Cables pass through the middle of a robot joint, inside a motor shaft that turns at 3,220 rpm. This part shields them, and turns slowly with the joint's output. Distances are from its front end.

- The front end is bonded into the output flange, in a seat 31.83 mm across and 10.5 mm deep.
- The motor shaft's bore is 34 mm, from 12.5 to 162.5 mm.
- A ball bearing, 30 x 37 x 4 mm, sits in the shaft from 162.5 to 166.5 mm. It is slid on from the rear and centres this part.
- An encoder ring with an M30 x 0.5 thread, 6 mm long, screws on behind the bearing. Its inner lip must stop at 173.5 mm to set the reading gap.
- Power and signal cores need a smooth bore of at least 23 mm.
- 600 a year.

The only loads are a bearing's drag and the rub of the cores, so a thin aluminium tube is enough. It is turned in 6061-T6 from 31.75 mm stock with a 3 mm wall, which leaves a 25.75 mm bore. Inside the 34 mm shaft it runs with 1.1 mm of clearance all round.

The front 10.5 mm keeps the stock diameter, 0.08 mm under its seat, which is room for the adhesive. At 162 mm the tube steps down to a 29.97 mm journal. The bearing slides over it with 0.03 mm of play, so it can be taken off again for repair.

The last 6 mm of that journal carries the M30 x 0.5 thread. The fine pitch saves wall, since there is only 2.1 mm to cut into. The rear end is faced at 173.5 mm and acts as the ring's stop, so the reading gap comes from turned lengths and needs no adjustment.

The model, in FreeCAD:

```python
"""Large wire tube. Its front end lies at z = -8.5 and its rear end at z = 165."""

import FreeCAD as App
import Part
from FreeCAD import Vector

EDGE = 0.5  # lead-in chamfer
SPLINE_Z = 2
STATOR_GAP = 3
GUIDE_W, GUIDE_PLAY = 4, 0.03  # a sealed bearing in the rotor shaft centres the wire tube and keeps grease from the encoders
GUIDE_SUNK = 5

# A cartridge's sizes, with the stations along its axis that follow from them.
gear_w = 51
web_z, tube, guide_seat = -10, (31.75, 3), 30
flange_t, shield_t = 9, 8
stack, winding = 40, 9
brake_w = 23

gear_end = SPLINE_Z + gear_w
shoulder = gear_end + flange_t
stack_z = shoulder + STATOR_GAP + winding
can_end = stack_z + stack + winding + STATOR_GAP
shield_end = can_end + shield_t
brake_end = shield_end + brake_w
shaft_end = brake_end + 6
guide_z = shaft_end - GUIDE_SUNK - GUIDE_W
track_z = shaft_end + 3
tube_end = track_z - 1
tube_z = web_z + 1.5


def half_section(*corners):
    """Half a round piece's section from (diameter, z) corners; a third number chamfers that corner."""
    points = []
    for before, corner, after in zip(corners[-1:] + corners[:-1], corners, corners[1:] + corners[:1]):
        here = Vector(corner[0] / 2, 0, corner[1])
        if len(corner) == 2:
            points.append(here)
        else:
            for other in (before, after):
                along = (Vector(other[0] / 2, 0, other[1]) - here).normalize()
                points.append(here + along * corner[2])
    return Part.Face(Part.makePolygon(points + points[:1]))


def turned(section):
    return section.revolve(Vector(0, 0, 0), Vector(0, 0, 1), 360)


def wire_tube_section():
    """Its journal slides in the guide bearing, and ends in the thread for the encoder's output ring."""
    tube_bore = tube[0] - 2 * tube[1]
    journal, step = guide_seat - GUIDE_PLAY, guide_z - 0.5
    return half_section((tube_bore, tube_z), (tube[0], tube_z, EDGE), (tube[0], step), (journal, step), (journal, tube_end, 0.3), (tube_bore, tube_end))


result = turned(wire_tube_section())
Part.show(result)
```
